The front caster of a floor robot swivels on this pin. Heights are from the floor, along the swivel axis.

- The plastic fork turns with the pin. Its hole is 4.92 mm across, from z = 23 to 31.2.
- Below z = 23 the caster's roller passes: radius 11, its axis at z = 11 and 8 mm behind the swivel.
- The chassis has a plain bore of 5.25 mm from z = 31.2 to 42, in which the pin turns freely. The fork's top bears on the chassis at z = 31.2.
- Above z = 42 there is 10 mm of free height, reached from the side during assembly.
- Someone leaning on the robot puts 30 N on the roller.
- The caster must not fall out when the robot is lifted.
- Wet floors and hair; 100,000 a year.

The roller trails by 8 mm, so 30 N bends the pin with 240 N mm. At 5 mm diameter that is 240 / 12.3 = 20 MPa, which is little for steel. The diameter also suits both bores: 0.08 mm of press in the fork and 0.25 mm of play in the chassis.

A head 7 mm across stops the fork from sliding off. It is only 1 mm thick, because the roller passes about 0.9 mm from its edge. At the top a groove of 4 mm diameter and 0.75 mm width takes a standard retaining clip. It begins 0.2 mm above the chassis' boss, so the caster turns freely, and it lies outside the bent length.

Stainless 304 stands the wet floor. The pin is 22.5 mm long, headed from wire in one blow, with the groove rolled afterwards; turning would cut nearly half of a 7 mm bar away. A small bevel leads it into the fork.

The part in build123d (millimetres):

```python
"""Caster stem, head down. Its z = 0 is the underside of the head, 22 mm above the floor."""

from build123d import *

CASTER_BOSS_TOP = 42
CASTER_D = 22
STEM_D = 5
STEM_HEAD = (7, 1)


def outline(*corners, r=0):
    """A polygon; a third number rounds that corner, r rounds all others."""
    face = Face(Wire.make_polygon([c[:2] for c in corners]))
    for c in corners:
        if radius := c[2] if len(c) > 2 else r:
            face = face.fillet_2d(radius, [face.vertices().sort_by_distance(c[:2])[0]])
    return face if face.normal_at().Z > 0 else -face


def turned(*profile, at=(0, 0), azimuths=(90, 450)):
    """A profile of (radius, height), revolved about an upright axis."""
    face = Rot(0, 0, azimuths[0] - 90) * (Plane.XZ * outline(*profile))
    return Solid.revolve(face, azimuths[1] - azimuths[0], Axis.Z).translate((*at, 0))


FORK_ROOF = CASTER_D + 1
STEM_Z = FORK_ROOF - STEM_HEAD[1]
STEM_L, STEM_GROOVE = CASTER_BOSS_TOP + 2.5 - STEM_Z, CASTER_BOSS_TOP + 0.2 - STEM_Z

r, head, neck = STEM_D / 2, STEM_HEAD[0] / 2, STEM_HEAD[1]
with BuildPart() as stem:  # the head holds the fork, a DIN 6799 clip the stem
    add(turned((0, 0), (head, 0), (head, neck), (r, neck), (r, STEM_GROOVE), (2, STEM_GROOVE), (2, STEM_GROOVE + 0.75), (r, STEM_GROOVE + 0.75), (r, STEM_L - 0.4), (r - 0.3, STEM_L), (0, STEM_L)))

result = stem.part
```
